- Right leg of a two-legged toy that at times stands on this leg alone, with 0.4 N acting 18 mm to its inner side. With a toe caught and the motor stalled, it is 1.3 N at 28 mm.
- Datum: knee centre, on the leg's inner face; heights run outward.
- Knee: turns on a 4 mm crank pin, between a collar at height −0.1 and a cap at 4.6.
- Upper joint: 28 mm from the knee, rearward and 40° above level. It turns on a link's 4 mm pin, between a collar at 1.75 and a cap at 6.75. The link's bar, up to height 1.35, passes inside the leg.
- Foot: its top lies 28.5 mm below the knee. It is 3.2 mm thick and has two through holes for 3 mm pegs, 6 mm apart fore and aft, centred at height 1.
- A child must tell it from the left leg by a mark.
- 100,000 a year.

A caught toe bends the leg sideways by 1.3 × 28 = 36 N mm. The leg is an ABS bar, 8 mm wide and 2 mm thick, where that makes 36 / 5.3 = 7 MPa. Strength is no issue but lean is, so a rib 1.2 mm high runs along both limbs and adds about half to the bar's stiffness.

The knee's eye is 4.5 mm long. Its end faces, with 0.1 mm of play each, keep the leg upright better than the 4.2 mm bore alone.

Just above the knee the bar steps outward by 1.9 mm. Without that step the upper limb would run into the link. The parting line of the mould steps with it.

At the bottom a flange, 9.4 by 6 mm, spreads the load on the foot. Two pegs, 3 mm long, end 0.2 mm short of the floor.

A raised circle on the shin marks this as the right leg.

CAD program (build123d, mm):

```python
"""Right leg: origin on its inner face at the knee, x to the rear, y up. It is a mirrored left leg, so heights run outward along -z."""

import math
from build123d import *

DRAFT = 1
RIB_DRAFT = 0.5
EDGE = 0.4  # radius on edges that a child handles
LEAD_IN = 0.3
PLAY = 0.2  # of moulded pivots, on the diameter
KNEE_PLAY = 0.1
MARK_R = 1.3
MARK_HIGH = 0.2
PIN_D = 4
BAR_WIDE, BAR_THICK, EYE_D = 8, 2, 6.4
LEG_X = 17
CAP_X = 21.6
KNEE_HIGH = CAP_X - KNEE_PLAY - LEG_X
HIP_HIGH = 6.6
THIGH, THIGH_ANGLE, SHIN = 28, 40, 28.5
JOGGLE, JOGGLE_FROM, JOGGLE_RUN = 1.9, 5, 1.2
RIB_WIDE, RIB_HIGH = 1.2, 1.2
FLANGE_LONG, FLANGE_THICK, FLANGE_IN, FLANGE_OUT, FLANGE_CORNER = 9.4, 2, 2.4, 3.6, 1
LEG_PEG_D, LEG_PEG_L, LEG_PEG_PITCH, LEG_MARK_AT = 3, 3, 6, 15


def polar(radius, angle, centre=(0, 0)):
    return (centre[0] + radius * math.cos(math.radians(angle)), centre[1] + radius * math.sin(math.radians(angle)))


def narrowed(d, length, draft):
    return d - 2 * abs(length) * math.tan(math.radians(draft))


def turned(places, profile, mode=Mode.ADD):
    """Revolves a profile of (diameter, z) about an upright axis at each place."""
    outline = [(0, profile[0][1]), *[(d / 2, z) for d, z in profile], (0, profile[-1][1])]
    section = Face(Wire.make_polygon([(r, 0, z) for r, z in outline]))
    with Locations(*places):
        add(Solid.revolve(section, 360, Axis.Z), mode=mode)


def post(places, d, z0, z1, draft=RIB_DRAFT, mode=Mode.ADD):
    """A round post, or a cored hole, of diameter d at z0 that narrows toward z1."""
    turned(places, [(d, z0), (narrowed(d, z1 - z0, draft), z1)], mode)


def socket(places, d, mouth, floor, lead=LEAD_IN, draft=0):
    """A hole with a lead-in at its mouth."""
    turned(places, [(d + 2 * lead, mouth), (d, mouth + math.copysign(lead, floor - mouth)), (narrowed(d, floor - mouth, draft), floor)], Mode.SUBTRACT)


def patch(x0, x1, y0, y1, radius=0):
    """A rectangle between four edges."""
    with BuildSketch(mode=Mode.PRIVATE) as shape:
        with Locations(((x0 + x1) / 2, (y0 + y1) / 2)):
            Rectangle(abs(x1 - x0), abs(y1 - y0))
        if radius:
            fillet(shape.vertices(), radius)
    return shape.sketch


HIP = polar(THIGH, THIGH_ANGLE)  # the leg's upper eye, from the eye at its knee


def joggle_line(z):
    """A face of the leg seen edgewise, along the thigh: it steps outward to pass the link."""
    start = JOGGLE_FROM - z * JOGGLE_RUN / JOGGLE
    return [(-2 * SHIN, z), (start, z), (start + JOGGLE_RUN, z + JOGGLE), (2 * THIGH, z + JOGGLE)]


def along_thigh(outline):
    """A slab of that outline, which runs square across the thigh."""
    plane = Plane((0, 0, 0), x_dir=(*polar(1, THIGH_ANGLE), 0), z_dir=(*polar(1, THIGH_ANGLE - 90), 0))
    with BuildPart(mode=Mode.PRIVATE) as slab:
        with BuildSketch(plane):
            Polygon(*outline, align=None)
        extrude(amount=2 * SHIN, both=True)
    return slab.part


def leg_body(mark_corners):
    """The left leg: origin on its inner face at the knee. A triangle or a circle tells left from right."""
    middle = BAR_THICK / 2
    with BuildPart(mode=Mode.PRIVATE) as leg:
        with BuildSketch():
            SlotCenterPoint((HIP[0] / 2, HIP[1] / 2), HIP, BAR_WIDE)
            Rectangle(BAR_WIDE, SHIN - FLANGE_THICK / 2, align=(Align.CENTER, Align.MAX))
        extrude(amount=JOGGLE + BAR_THICK)
        add(along_thigh(joggle_line(0) + joggle_line(BAR_THICK)[::-1]), mode=Mode.INTERSECT)
        fillet([e for e in leg.edges() if rounded_leg_edge(e)], EDGE)
        for at, angle, start, end, z in (((0, 0), -90, 0, SHIN - FLANGE_THICK / 2, BAR_THICK), ((0, 0), THIGH_ANGLE, JOGGLE_FROM, THIGH, JOGGLE + BAR_THICK)):
            with BuildSketch(Plane((*polar(start, angle, at), z), x_dir=(0, 0, 1), z_dir=(*polar(1, angle), 0))):
                SlotOverall(2 * RIB_HIGH, RIB_WIDE)
            extrude(amount=end - start)
        with BuildSketch(Plane.XY.offset(BAR_THICK)):
            with Locations((0, -LEG_MARK_AT)):
                RegularPolygon(MARK_R + EDGE, mark_corners, rotation=90) if mark_corners else Circle(MARK_R)
        extrude(amount=RIB_HIGH + MARK_HIGH)
        for at, z, top in (((0, 0), 0, KNEE_HIGH), (HIP, JOGGLE, HIP_HIGH)):
            post([at], EYE_D, z + BAR_THICK, top, DRAFT)
            socket([at], PIN_D + PLAY, z, top, draft=RIB_DRAFT)
        with BuildPart() as flange:
            with BuildSketch(Plane.XZ.offset(SHIN)):
                add(patch(-FLANGE_LONG / 2, FLANGE_LONG / 2, middle - FLANGE_IN, middle + FLANGE_OUT, FLANGE_CORNER))
            extrude(amount=-FLANGE_THICK)
            fillet(flange.edges().group_by(Axis.Y)[-1], FLANGE_CORNER / 2)
        with BuildSketch(Plane.XZ.offset(SHIN - FLANGE_THICK / 2)):
            with Locations((-LEG_PEG_PITCH / 2, middle), (LEG_PEG_PITCH / 2, middle)):
                Circle(LEG_PEG_D / 2)
        extrude(amount=LEG_PEG_L + FLANGE_THICK / 2)
        chamfer(leg.edges().group_by(Axis.Y)[0], LEAD_IN)
    return leg.part


def rounded_leg_edge(edge):
    """The long edges of the leg's bar: all that follow its outline, not those across it."""
    a, b = edge @ 0, edge @ 1
    across = abs((b - a).dot(Vector(*polar(1, THIGH_ANGLE)))) < 1e-4 and edge.geom_type == GeomType.LINE
    return not across and max(a.Y, b.Y) > FLANGE_THICK - SHIN


with BuildPart() as leg:
    add(leg_body(0))
    mirror(about=Plane.XY, mode=Mode.REPLACE)

result = leg.part
```
